First segment of a powered artificial finger. Datum: knuckle axis; x forward, z up.
- Rear: encloses an aluminium carrier 12.4 wide, fixed by two M2 countersunk screws a side at (6, 6.5) and (-5.2, 4.5). Its lugs reach to x = 9.5, and the front face of its motor wall lies at x = -4.4.
- The carrier turns about a steel stem 7.2 wide, on a loose-ended 4 mm spindle 12 long at the datum, which the cheeks must keep in. A cap guards the gears from behind; its two arms snap into the cheeks at z = 0 with barbs 3 high, from x = -10.3 to -8.7.
- Gearmotor: 10 mm across, axis z = 15, x = -4.4 to 37. Its two 0.6 mm leads return to the knuckle.
- Middle joint at (48, 15): a 2.5 mm pin in a bronze bush 3.4 outside. The tip's fork leaves 6.4 mm between its drums and swings 98 degrees from straight, where it needs a stop.
- Two 0.8 mm cords run below the motor, 7.6 apart at the joint and 4.6 below it. A 3 mm roller at (38.7, 11.1) guides them.
- A return spring hooks on a 1 mm pin at (51.5, 16.9).
- Load: 50 N at the tip, 24.5 beyond the joint; 133 N in each cord.
- Next finger 18.5 away. Sweat. 450 a year.

Motor bore, cord channel, lead grooves and a slotted joint lie inside one another, and no straight-pull mould would release them. At 450 a year sintered nylon makes them in one piece; the pin holes are then sized in a jig.

The tube is 13 mm wide round a 10.4 bore, which leaves 1.3 mm of wall. The cheeks over the carrier are 15.6 wide, 2.9 less than the finger pitch. An inner shoulder seats on the carrier's wall at x = -4.4 and passes the cords' 266 N to metal. It bears on a rim only 0.3 mm wide round the motor, about 7.6 mm² in all, so the nylon there is under 266 / 7.6 = 35 MPa. Sintered nylon breaks near 48 and creeps well below that: the rim stands a short pull, but under a long one it gives a little, and the small screws take a share. For long pulls the carrier's wall must grow from 11 to 12 mm wide, and the tube round it from 13 to 14, still inside the cheeks' 15.6. The rim is then 0.8 mm wide and about 19 mm², under 266 / 19 = 14 MPa.

At the front a tongue 6 mm wide fits between the drums with 0.2 a side. Beside the spring's slot about 18.5 mm² is left behind the bush, so the joint pin presses 270 / 18.5 = 15 MPa into it. A shoulder on the tongue stops the straight tip, and a 2.9 mm slot holds the spring. A thick wall closes the tube's end except for two cord holes.

The part in CadQuery (millimetres):

```python
"""Finger housing. The first segment: a tube for the gearmotor, cheeks that are screwed to the carrier and trap the spindle, and a slotted tongue for the middle joint."""

import math
import cadquery as cq

WORM_X = -13
MOTOR_D = 10
MOTOR_L = 41.4
MOTOR_X = -4.4
MOTOR_Z = 15
CARRIER_W = 12.4
CARRIER_FRONT = 9.5
CARRIER_BOTTOM = -8
CARRIER_DECK = 8.8
WALL_W = 11
CUTTER_R = 1.6
LUG_SCREWS = [(6, 6.5), (-5.2, 4.5)]
TIP_DRUM = 4.2
STEM_W = 7.2
PHALANX = 48  # knuckle to middle joint
TUBE_W, TUBE_BOTTOM, TUBE_END = 13, (2.2, 6.5), 40.5  # the underside rises from rear to front, as the tendon does
TUBE_ROOM, LUG_ROOM, MOTOR_ROOM, LEAD_ROOM, SKIRT_BOTTOM = WALL_W + 0.2, CARRIER_W + 0.2, MOTOR_D + 0.4, 2.2, CARRIER_BOTTOM + 0.4
TUBE_TOP, LUG_TOP = MOTOR_Z + TUBE_W / 2, CARRIER_DECK + 1.4
LUG_W, LUG = 15.6, [(WORM_X, SKIRT_BOTTOM), (11.5, SKIRT_BOTTOM, 3), (15, 3, 4), (15, LUG_TOP, 3), (WORM_X, LUG_TOP)]
CHANNEL_W, CHANNEL_FLOOR, CHANNEL_TOP = 9, 1.1, MOTOR_Z - 2.5  # for tendon and leads
LEAD_GROOVE, LEAD_GROOVE_DEPTH = [(-1, 1.8), (5, 1.8, 8), (13.5, 5), (13.5, 8.8), (9.8, 8.8), (9.8, 5.9), (5, 3.9, 6), (-1, 3.9)], 0.7
LEAD_WINDOW, LEAD_WINDOW_AT, LEAD_FLARE = (4.6, 2), (0.5, 2.8), 0.4
ROLLER_AT = (38.7, 11.1)
ROLLER_D = 3
ROLLER_PIN = 1.5
TONGUE_W = 6
JOINT_R = 6.5
SPRING_SLOT = 2.9
JOINT_BUSH_SEAT = 3.5
SHROUD_R, STOP_X, SLOT_ROOF = 5.2, 4, (1.8, 3.4)  # the straight fingertip's lip rests on a shoulder at STOP_X
CHIN, BORE_END_R, CORD_WAY = (43.5, 8.7), 1.6, (1.4, 2.1)  # the tube runs on to the joint, and is shut there but for the tendon's two holes
SIZING = 0.05
CAP_ARM = (5.4, 6.2, 3)
CAP_BARB = (-10.3, -8.7, 0.6)
SPRING_ARM = 4
SPRING_ANGLE = 28
SPRING_HOLE = 1.15  # the tip's drums trap the spring's pin in it
SPRING_START = (SPRING_ARM * math.cos(math.radians(SPRING_ANGLE)), SPRING_ARM * math.sin(math.radians(SPRING_ANGLE)))
CHEEK_R = 7.2
FORK_W = 16
FORK_PLAY = 0.2
CORD_Y = (2.95, 3.8)  # each strand's place at the knuckle and at the middle joint


def corners(points):
    """A closed outline of (x, y) and (x, y, radius) corners: for each, where its arc starts, passes and ends."""
    out = []
    for before, here, after in zip(points[-1:] + points, points, points[1:] + points[:1]):
        p, radius = cq.Vector(*here[:2]), here[2] if len(here) > 2 else 0
        a, b = (cq.Vector(*before[:2]) - p).normalized(), (cq.Vector(*after[:2]) - p).normalized()
        half = a.getAngle(b) / 2
        if radius:
            reach = radius / math.tan(half)
            out.append((p + a * reach, p + (a + b).normalized() * (radius / math.sin(half) - radius), p + b * reach))
        else:
            out.append((p, p, p))
    return out


def outline(plane, points):
    """A polygon whose corners may have a radius."""
    arcs = corners(points)
    last = arcs[0][0]
    wire = cq.Workplane(plane).moveTo(last.x, last.y)
    for start, middle, end in arcs:
        if (start - last).Length > 1e-6:
            wire = wire.lineTo(start.x, start.y)
        if (end - start).Length > 1e-6:
            wire = wire.threePointArc(middle, end)
        last = end
    return wire.close()


def slab(x, y, z):
    """A box between two values of x, of y and of z; a single number is a width about the middle."""
    spans = [s if isinstance(s, tuple) else (-s / 2, s / 2) for s in (x, y, z)]
    return cq.Workplane("XY", origin=tuple(a for a, _ in spans)).box(*(b - a for a, b in spans), centered=False)


def rod(d, a, b, d2=None):
    """A cylinder from a to b; with d2, a cone."""
    start = cq.Vector(*a)
    way = cq.Vector(*b) - start
    if d2:
        return cq.Solid.makeCone(d / 2, d2 / 2, way.Length, start, way)
    return cq.Solid.makeCylinder(d / 2, way.Length, start, way)


def across(x, z, width):
    """The two ends of a pin along y."""
    return (x, -width / 2, z), (x, width / 2, z)


def arch(width, bottom, top):
    """A section that is round above."""
    return [(-width / 2, bottom), (width / 2, bottom), (width / 2, top, width / 2), (-width / 2, top, width / 2)]


def yz(x):
    """The plane across the finger at x."""
    return cq.Plane.named("YZ", (x, 0, 0))


joint, ends = cq.Plane.named("XZ", (PHALANX, 0, MOTOR_Z)), list(zip((WORM_X, TUBE_END), TUBE_BOTTOM))
root, fork = TUBE_END - 1 - PHALANX, CHANNEL_W / 2 - FORK_PLAY
ridge = [(STOP_X, JOINT_R + 0.1, 0.3), (0, JOINT_R + 0.1, 8), (root, JOINT_R - 1.7)]  # it ends in the shoulder that stops the fingertip
chin, over_cord = [(root, TUBE_BOTTOM[1] + 0.3 - MOTOR_Z), (CHIN[0] - PHALANX, CHIN[1] - MOTOR_Z)], -TIP_DRUM - 0.2
bore_end, rise = MOTOR_X + MOTOR_L + LEAD_ROOM, (TUBE_BOTTOM[1] - TUBE_BOTTOM[0]) / (TUBE_END - WORM_X)

half_tube = outline(yz(TUBE_END), arch(TUBE_W, MOTOR_Z, TUBE_TOP)).extrude(PHALANX - TUBE_END)
# a shroud round the tendon's drums
shroud = outline(joint, [(root, over_cord), (chin[-1][0], over_cord), (chin[-1][0], 0), (STOP_X, 0), *ridge]).extrude(fork, both=True)
nose = (
    half_tube.cut(rod(2 * (CHEEK_R + 0.4), *across(PHALANX, MOTOR_Z, FORK_W)))
    .union(half_tube.intersect(slab((TUBE_END - 1, PHALANX + 1), 2 * fork, (0, 2 * MOTOR_Z))))
    .union(shroud)
    .cut(rod(2 * SHROUD_R, *across(PHALANX, MOTOR_Z, 2 * FORK_W)))
    .cut(slab((PHALANX, PHALANX + 8), 2 * FORK_W, (MOTOR_Z - 8, MOTOR_Z + SHROUD_R + 0.1)))
)

tube = (
    outline("XZ", [*ends, (TUBE_END, MOTOR_Z), (WORM_X, MOTOR_Z)])
    .extrude(TUBE_W / 2, both=True)
    .faces("<Z")
    .edges("not |Y")
    .fillet(4)
    .union(outline(yz(WORM_X), arch(TUBE_W, MOTOR_Z, TUBE_TOP)).extrude(TUBE_END - WORM_X))
)
tongue = (
    outline(joint, [*chin, (-1, 0.2 - JOINT_R), (STOP_X, -3), *ridge])
    .extrude(TONGUE_W / 2, both=True)
    .union(cq.Workplane(obj=rod(2 * JOINT_R, *across(PHALANX, MOTOR_Z, TONGUE_W))))
)
housing = tube.union(outline("XZ", LUG).extrude(LUG_W / 2, both=True)).union(nose).union(tongue)

# Rooms for the carrier, the stem, the gearmotor and the tendon
wall_room = outline(yz(WORM_X), arch(TUBE_ROOM, 0, MOTOR_Z + TUBE_ROOM / 2)).extrude(MOTOR_X - WORM_X)
housing = (
    housing.cut(wall_room)  # this shoulder seats on the carrier's wall, and passes the tendon's pull to it
    .cut(slab((WORM_X, MOTOR_X + CUTTER_R + 0.2), TUBE_ROOM, (0, CHANNEL_TOP)))
    .cut(slab((WORM_X, CARRIER_FRONT + 0.3), LUG_ROOM, (2 * CARRIER_BOTTOM, CARRIER_DECK + 0.2)))
    .cut(slab((WORM_X, LUG[2][0]), STEM_W + 1.2, (2 * CARRIER_BOTTOM, CARRIER_DECK)))
)
# the leads cross the motor's end here, however it is clocked
motor_room = (
    cq.Workplane("YZ", origin=(MOTOR_X, 0, MOTOR_Z))
    .circle(MOTOR_ROOM / 2)
    .extrude(bore_end - MOTOR_X)
    .faces(">X")
    .edges()
    .fillet(BORE_END_R)
)
channel_floor = [(x, TUBE_BOTTOM[0] + rise * (x - WORM_X) + CHANNEL_FLOOR) for x in (WORM_X, ROLLER_AT[0])]
channel = (
    outline("XZ", [*channel_floor, (ROLLER_AT[0], CHANNEL_TOP), (WORM_X, CHANNEL_TOP)])
    .extrude(CHANNEL_W / 2, both=True)
    .edges("|X")
    .fillet(0.5)
    .faces("<Z")
    .edges("not |Y")
    .fillet(1.5)
)
housing = housing.cut(motor_room).cut(channel).cut(rod(ROLLER_D + 0.5, *across(*ROLLER_AT, CHANNEL_W)))
for side in (-1, 1):  # the leads' way between motor and roller
    housing = housing.cut(
        rod(LEAD_ROOM - 0.2, (bore_end - 10, side * (CHANNEL_W / 2 - 1), CHANNEL_TOP - 1.6), (bore_end - 1, side * CHANNEL_W / 2, CHANNEL_TOP))
    )
cord_ways = (
    cq.Workplane(yz(ROLLER_AT[0] - 1))
    .pushPoints([(side * CORD_Y[1], MOTOR_Z + over_cord - CORD_WAY[1] / 2) for side in (-1, 1)])
    .rect(*CORD_WAY)
    .extrude(TUBE_END - ROLLER_AT[0] + 1)
    .edges("|X")
    .fillet(0.4)
)
housing = housing.cut(cord_ways)

# the leads are bedded in silicone in a groove inside either cheek, and come out by a flared window
housing = housing.cut(outline("XZ", LEAD_GROOVE).extrude(LUG_ROOM / 2 + LEAD_GROOVE_DEPTH, both=True))
window = (
    cq.Workplane("XZ", origin=(LEAD_WINDOW_AT[0], -LUG_ROOM / 2, LEAD_WINDOW_AT[1]))
    .slot2D(*(size - LEAD_FLARE for size in LEAD_WINDOW))
    .workplane(offset=(LUG_W - LUG_ROOM) / 2)
    .slot2D(*(size + 2 * LEAD_FLARE for size in LEAD_WINDOW))
    .loft()
)
housing = housing.cut(window).cut(window.rotate((LEAD_WINDOW_AT[0], 0, 0), (LEAD_WINDOW_AT[0], 0, 1), 180))
housing = housing.cut(slab((CAP_BARB[0] - 0.1, CAP_BARB[1] - 0.1), 2 * LUG_W, CAP_ARM[2] + 0.6))  # catches for the cap

# the return spring's slot, roofed over the bush
spring_slot = outline(joint, [(-1, -8), (8, -8), (8, 8), (SLOT_ROOF[0], 8), SLOT_ROOF, (-1, SLOT_ROOF[1])])
housing = housing.cut(spring_slot.extrude(SPRING_SLOT / 2, both=True))
for x, z in LUG_SCREWS:
    housing = housing.cut(rod(2.2, *across(x, z, LUG_W)))
    for side in (-1, 1):
        housing = housing.cut(rod(4.5, (x, side * LUG_W / 2, z), (x, side * (LUG_W / 2 - 1.25), z), 2))
housing = (
    housing.cut(rod(ROLLER_PIN - SIZING, *across(*ROLLER_AT, TUBE_W)))
    .cut(rod(JOINT_BUSH_SEAT, *across(PHALANX, MOTOR_Z, TONGUE_W)))
    .cut(rod(SPRING_HOLE, *across(PHALANX + SPRING_START[0], MOTOR_Z + SPRING_START[1], TONGUE_W)))
)

result = housing
```
